On each side of a quadcopter, a tie joins the front arm to the rear arm so that a side knock doesn't swing either about its root. It lies flat against the arms' undersides, which run at 37 degrees to the cross axis. From the frame's centre, M3 screws come down through the arms at (95.3, ±75.5) and (101.7, ±80.3) mm, each tightened to 1,800 N from above and held against vibration by medium threadlocker; nothing can be held from below. The estimated pull at full throttle is 500 N. The floor is 10 mm below the arms. It works outdoors in constant vibration, and 4,000 are needed a year.

A flat strip does this job: 3 mm carbon-epoxy sheet, 13.5 mm wide, drilled and routed in one set-up. Four 4.2 mm holes take press nuts from below, so the screws need only a key from above.

At the first nut hole about 12 mm of width is left, so 500 N gives 500 / (12 × 3) = 14 MPa. Strength is ample; the joint is what matters. Two screws at a friction of 0.2 hold 2 × 1,800 × 0.2 = 720 N, above the 500 N pull. They must, because only 1.65 mm of sheet lies between the nut holes and the end of the strip.

The ends are turned to 37 degrees to lie square under the arms. Both ends are mirror images, so the strip fits either side of the frame. Inside corners of 2 mm radius suit the 3 mm cutter.

The part in OpenSCAD (millimetres):

```openscad
// Side brace. Ties a front arm to a rear arm.
//
// The origin is the middle of the strip's underside, at x = 100.3 from the frame's centre.

$fn = 96;
eps = 0.01;

BRACE_T = 3;
NUT_HOLE = 4.2;  // the press nut's knurl is 4.3 across, so only its crests bite, 0.05 deep; the mouth stays square to bear the whole head
WHEELBASE = 575;
MOTOR_Y = 185.5;
MOTOR_X = sqrt(pow(WHEELBASE / 2, 2) - pow(MOTOR_Y, 2));
ARM_ANGLE = 37;  // from the cross axis
LUG_AT = -161.5;
LUG_PITCH = 8;
LUG_ROWS = 26;
SIDE_BRACE_X = 100.3;
SIDE_BRACE_W = 13.5;
BRACE_END_L = 15.5;
BRACE_END_W = 7.5;
BRACE_R = 2.5;
STEP_R = 2;

// A place on the rear right arm, in the frame's plan.
function on_arm(along, across = 0) = [
    MOTOR_X + along * cos(ARM_ANGLE) - across * sin(ARM_ANGLE),
    MOTOR_Y + along * sin(ARM_ANGLE) + across * cos(ARM_ANGLE)
];

// Where the line through a point at an angle reaches x.
function line_at(point, angle, x) = [x, point[1] + (x - point[0]) * tan(angle)];

function other_end(corners) = [for (i = [len(corners) - 1 : -1 : 0]) [corners[i][0], -corners[i][1]]];

SIDE_LUG = [for (k = [-1, 1]) on_arm(LUG_AT + k * LUG_PITCH / 2, -LUG_ROWS / 2)];
SIDE_BRACE_NUTS = [for (k = [-1, 1]) for (p = SIDE_LUG) [p[0] - SIDE_BRACE_X, k * p[1]]];

// Corners of a brace's end, which lies square under the lug on that side of the arm.
function brace_end(side, inner_x, outer_x) =
    let (
        across = side * (LUG_ROWS - BRACE_END_W) / 2,
        near = on_arm(LUG_AT - BRACE_END_L / 2, across),
        far = on_arm(LUG_AT + BRACE_END_L / 2, across)
    )
    [
        line_at(near, ARM_ANGLE + 90, inner_x),
        near,
        far,
        line_at(far, ARM_ANGLE + 90, outer_x)
    ];

// Straight edges between rounded corners: STEP_R inside, BRACE_R outside.
module outline(corners) {
    offset(r = BRACE_R) offset(delta = -BRACE_R)
        offset(r = -STEP_R) offset(delta = STEP_R)
            polygon(corners);
}

module brace(corners, nuts) {
    difference() {
        linear_extrude(BRACE_T) outline(corners);
        for (p = nuts)
            translate([p[0], p[1], -eps])
                cylinder(d = NUT_HOLE, h = BRACE_T + 2 * eps);
    }
}

end = [
    for (p = brace_end(-1, SIDE_BRACE_X - SIDE_BRACE_W / 2, SIDE_BRACE_X + SIDE_BRACE_W / 2))
        [p[0] - SIDE_BRACE_X, p[1]]
];

brace(concat(end, other_end(end)), SIDE_BRACE_NUTS);
```
